This part joins the head, motor and base of an air-cooled vacuum pump. Datum: shaft axis and the head's rear face; distances run backwards from that face, angles anticlockwise, seen from the front.

- Head: four M6 screws at radius 102 mm, at 55, 125, 215 and 325°; two 6 mm dowels at 90 and 280° on the same radius.
- A 170 mm fan and a 182 mm plate on the head reach inside. The fan's air must escape towards the motor.
- Motor: 14 kg, face at 86 mm, spigot 160 mm, four M6 bolts at radius 96 mm on the diagonals.
- Base: flat deck 174 mm below the axis; four M8 screws, 176 across × 105 along, centred at 38 mm.
- M8 eye bolt on top for lifting 45 kg.
- An hour meter, 45 × 22 mm behind its panel and 32 mm deep, needs its live terminals enclosed; its cable has an M16 gland. The panel is 80 × 30 mm, 2 mm thick, and lies lengthwise along the shaft, held by two M3 screws 70 mm apart.
- 1,500 a year.

The part is a hollow bell on a hollow pedestal, which suits sand-cast iron with two cores: the pattern is affordable at 1,500 a year, and iron is stiffer than aluminium for the overhung motor.

The bell's 186 mm front opening passes the 182 mm plate. Its sloping rear wall has 22 windows, 10.5 mm wide, which send the fan's air over the motor. Four of them also give access to the head screws. A bored 160 mm register centres the motor, and lugs on the diagonals take its bolts.

The pedestal has 6 mm walls and is open at the foot, where the base deck closes it, so the meter's terminals are shut in. A side window takes the meter and a thread in the rear wall takes the gland. The foot is 11 mm thick, with milled seats for the M8 screws. The pedestal's sides have 1.1° of draft from a parting plane across the shaft.

The part in CadQuery (millimetres):

```python
"""Bracket.

The origin is on the shaft axis, 60 mm in front of the head's rear face, which is at z = -60.
z runs forwards, y up, and x to the right seen from the front; angles start at x.
"""

import math
import cadquery as cq

AXIS_HEIGHT = 214
SAND_DRAFT = 1.1
FIN_END = 60
BELL_R, BELL_FLANGE, BELL_EYE_R, MOUNT_R, PARTING = 120, -68, 93, 102, -70
BELL_BACK, RING_R, RING_Z, MOTOR_Z, REGISTER_D = (113, -106), 96, -135, -146, 160
WINDOW_SIZE, WINDOW_Z = (48, 10.5), (-103.5, -134)
WINDOWS = [a for a in range(-35, 216, 10) if a not in (45, 85, 95, 135)]
LUGS, EYE_Y, EYE_Z = (45, 135, 225, 315), 123, -97
FOOT_X, FOOT_Z, FOOT_HALF, FOOT_T, FOOT_PITCH, PEDESTAL_BACK, WALL = 105, -98, 66, 11, (176, 105), -141, 6
SEAT_H, SEAT_REACH, SEAT_CORNER = 10.5, 8, 4.1  # milled seats of the foot screws
MOTOR_R = 101.5
MOTOR_BOLT_R = 96
METER_X = 102.5
METER_Y = -142
METER_Z = -107
METER_PLATE = (80, 30)
METER_PITCH = 70
METER_WINDOW = (50, 26)
BASE_H = 40
FOOT_HOLE_D = 9
FOOT_Y = BASE_H - AXIS_HEIGHT
X, Y, Z = cq.Vector(1, 0, 0), cq.Vector(0, 1, 0), cq.Vector(0, 0, 1)


def polar(r, angle, z=0):
    a = math.radians(angle)
    return cq.Vector(r * math.cos(a), r * math.sin(a), z)


def ring_of(r, angles, z=0):
    return [polar(r, a, z) for a in angles]


def corners(a, b):
    return [(i * a / 2, j * b / 2) for i, j in ((1, 1), (-1, 1), (-1, -1), (1, -1))]


def lean(height, angle):
    return height * math.tan(math.radians(angle))


# Holes: places, outward direction, diameter, depth, thread pitch (0 if plain)
MOUNT_ANGLES, MOUNT_DOWEL_ANGLES = (55, 125, 215, 325), (90, 280)
MOUNT_HOLES = (ring_of(MOUNT_R, MOUNT_ANGLES, -FIN_END), Z, 6.6, 10, 0)
MOUNT_SEATS = (ring_of(MOUNT_R, MOUNT_ANGLES, RING_Z), -Z, 11, BELL_FLANGE - RING_Z + 0.5, 0)
BRACKET_DOWELS = (ring_of(MOUNT_R, MOUNT_DOWEL_ANGLES, -FIN_END), Z, 6.02, 9, 0)
FOOT_HOLES = ([cq.Vector(x, FOOT_Y, FOOT_Z + z) for x, z in corners(*FOOT_PITCH)], -Y, FOOT_HOLE_D, FOOT_T + 3, 0)
MOTOR_TAPS = (ring_of(MOTOR_BOLT_R, LUGS, MOTOR_Z), -Z, 6, 12, 1)
REGISTER = ([cq.Vector(0, 0, MOTOR_Z)], -Z, REGISTER_D, RING_Z - MOTOR_Z + 1, 0)
EYE_TAP = ([cq.Vector(0, EYE_Y, EYE_Z)], Y, 8, 16, 1.25)
METER_TAPS = ([cq.Vector(METER_X, METER_Y, METER_Z + s * METER_PITCH / 2) for s in (1, -1)], X, 3, 7, 0.5)
PEDESTAL_TAP = ([cq.Vector(25, -148, PEDESTAL_BACK)], -Z, 16, WALL + 3, 1.5)


def pilot(d, depth, pitch):
    """Size and depth of the drill that goes before a tap."""
    return d - pitch, depth + 2 * pitch


def drill(body, *sets):
    for at, out, d, depth, pitch in sets:
        for size, deep in {(d, depth), pilot(d, depth, pitch)}:
            for p in at:
                body = body.cut(cq.Workplane(obj=cq.Solid.makeCylinder(size / 2, deep, p, -out)))
    return body


def turned(*profile):
    return cq.Workplane("XZ").polyline(profile).close().revolve(360, (0, 0, 0), (0, 1, 0))


def rounded(width, height, r):
    return cq.Sketch().rect(width, height).vertices().fillet(r)


def raised(outline, z0, z1, draft=0):
    """An outline drawn out from z0 to z1, narrowing by its draft."""
    solid = cq.Workplane("XY").placeSketch(outline).extrude(abs(z1 - z0), taper=draft)
    if z1 < z0:
        solid = solid.mirror("XY")
    return solid.translate((0, 0, z0))


def bell_room():
    return (
        turned((0, -FIN_END), (BELL_EYE_R, -FIN_END), (BELL_EYE_R, BELL_FLANGE), (BELL_R - WALL, BELL_FLANGE),
               (BELL_BACK[0] - 5, BELL_BACK[1] + 2), (RING_R - 6, RING_Z + 2), (REGISTER_D / 2 - 3, RING_Z), (0, RING_Z))
        .edges("%CIRCLE").edges(cq.selectors.RadiusNthSelector(-1))
        .fillet(3)
    )


def pedestal_form(inset):
    """The pedestal's outside, or with an inset its hollow."""
    x, top = FOOT_X - inset, -45 - 7 * inset
    front, back = FOOT_Z + FOOT_HALF, FOOT_Z - FOOT_HALF
    side = [(x - lean(abs(z - PARTING), SAND_DRAFT), z) for z in (back, PARTING, front)]
    plan = (
        cq.Workplane("XZ", origin=(0, top, 0))
        .polyline(side + [(-u, z) for u, z in side[::-1]]).close()
        .extrude(AXIS_HEIGHT)
    )
    return (
        cq.Workplane("YZ")
        .polyline([(FOOT_Y, front), (FOOT_Y, back + inset), (FOOT_Y + FOOT_T, back + inset), (-45, BELL_BACK[1] + inset),
                   (-45, PARTING), (-66, PARTING), (FOOT_Y + FOOT_T, front)])
        .close()
        .extrude(x, both=True)
        .intersect(plan)
    )


def bell_form():
    return (
        turned((0, -FIN_END), (BELL_R - 0.3, -FIN_END), (BELL_R, PARTING), BELL_BACK, (RING_R, RING_Z),
               (RING_R - 0.5, MOTOR_Z), (0, MOTOR_Z))
        .edges(cq.selectors.NearestToPointSelector((0, 0, BELL_BACK[1])))
        .fillet(10)
    )


def pedestal_room():
    z0, z1 = PEDESTAL_BACK + WALL, PARTING - WALL
    slab = cq.Workplane("XY", origin=(0, 0, z0)).rect(500, 500).extrude(z1 - z0)
    return pedestal_form(WALL).intersect(slab).cut(bell_form())


def bracket_blank():
    """The bracket's cast outside: bell, motor lugs, eye boss and pedestal."""
    body = pedestal_form(0)
    for z0, z1, inset in ((FOOT_Z + FOOT_HALF, PARTING, 5), (FOOT_Z - FOOT_HALF, PEDESTAL_BACK, 6)):
        pocket = raised(rounded(2 * (FOOT_X - inset), 200, 4), z0, z1, SAND_DRAFT)
        body = body.cut(pocket.translate((0, FOOT_Y + FOOT_T + 100, 0)))
    body = body.union(bell_form())
    sections = [
        rounded(r, w, 2).moved(cq.Location(cq.Vector(r / 2, 0, z)))
        for z, r, w in ((BELL_BACK[1] + 2, BELL_BACK[0] - 0.5, 19), (MOTOR_Z, MOTOR_R + 2, 17))
    ]
    lug = cq.Workplane("XY").placeSketch(*sections).loft()
    for a in LUGS:
        body = body.union(lug.rotate((0, 0, 0), (0, 0, 1), a))
    for z in (-FIN_END, EYE_Z - 12):
        body = body.union(raised(rounded(22, 40, 2), PARTING, z, SAND_DRAFT).translate((0, EYE_Y - 17, 0)))
    return body


# The eye boss is cut flat at EYE_Y
body = bracket_blank().cut(cq.Workplane("XZ", origin=(0, EYE_Y, 0)).rect(500, 500).extrude(-20))
body = body.cut(bell_room()).cut(pedestal_room())

window = raised(rounded(*WINDOW_SIZE, 3), *WINDOW_Z, SAND_DRAFT).translate((MOUNT_R + 5, 0, 0))
for a in WINDOWS:
    body = body.cut(window.rotate((0, 0, 0), (0, 0, 1), a))

meter = cq.Workplane("YZ", origin=(METER_X, METER_Y, METER_Z))
body = body.cut(meter.placeSketch(rounded(METER_PLATE[1] + 1, METER_PLATE[0] + 1, 5.5)).extrude(5, combine=False))
body = body.cut(meter.placeSketch(rounded(*METER_WINDOW[::-1], 5.5)).extrude(-WALL - 1, combine=False))

for q in FOOT_HOLES[0]:
    way = math.copysign(1, q.z - FOOT_Z)
    seat = raised(rounded(21, 10, SEAT_CORNER), q.z - way * SEAT_REACH, FOOT_Z + way * FOOT_HALF)
    body = body.cut(seat.translate((q.x, FOOT_Y + SEAT_H + 5, 0)))

result = drill(body, REGISTER, MOTOR_TAPS, MOUNT_HOLES, MOUNT_SEATS, BRACKET_DOWELS, FOOT_HOLES, EYE_TAP, METER_TAPS, PEDESTAL_TAP)
```
